- Job: close an assembly opening in the underside of a robot's base.
- Datum: centre of the opening, on the seat that faces down.
- The opening is 90 × 92 mm.
- The seat is the floor of a pocket 126 × 132 mm with corners of R11, sunk 4.5 mm into the foot.
- The pocket has four M4 threads at (±53, ±56) mm.
- The foot stands flat on a table, so nothing may project beyond the pocket.
- No load but handling while the base is off the table.
- Indoors, IP40: a 1 mm wire must not get in.
- 600 a year.

This is a flat plate with four holes, so it is laser-cut from 1.5 mm DC01 sheet and powder-coated; no tool has to be paid for.

Depth decides the thickness. A low button head on an M4 screw is 2.2 mm high, and with the sheet that makes 3.7 mm of the 4.5 mm available. An ordinary cap head, 4 mm high, would stand out of the pocket and rock the base.

The lid measures 124 × 130 mm with corners of R10, which leaves 1 mm all round in the pocket. It overlaps the opening by 17 mm at two sides and 19 mm at the other two, so the seat closes it without a gasket. The holes are 4.5 mm, enough play for a milled pocket and drilled threads.

CAD program (build123d, mm):

```python
"""Bottom lid, drawn upside down: z = 0 lies on the seat, and z points down, out of the base."""

from build123d import *

LID_T = 1.5
CLEARANCE = {3: 3.4, 4: 4.5, 5: 5.5, 6: 6.6, 8: 9, 12: 13.5}
BOTTOM_LID = (124, 130)
ON_FACE = (Align.CENTER, Align.CENTER, Align.MIN)


def corners(x, y):
    return [(x, y), (x, -y), (-x, y), (-x, -y)]


def boss(places, d, height, mode=Mode.ADD):
    with Locations(places):
        Cylinder(d / 2, height, align=ON_FACE, mode=mode)


def bore(places, d, height):
    boss(places, d, height, Mode.SUBTRACT)


def rounded(length, width, radius, centre=(0, 0)):
    with BuildSketch() as outline:
        with Locations(centre):
            RectangleRounded(length, width, radius)
    return outline.sketch


BOTTOM_LID_SCREWS = corners(53, 56)


def plate(outline, thickness, *hole_sets):
    with BuildPart() as sheet:
        extrude(outline, thickness, dir=(0, 0, 1))
        for points, d in hole_sets:
            bore(list(points), d, thickness)
    return sheet.part


result = plate(rounded(*BOTTOM_LID, 10), LID_T, (BOTTOM_LID_SCREWS, CLEARANCE[4]))
```
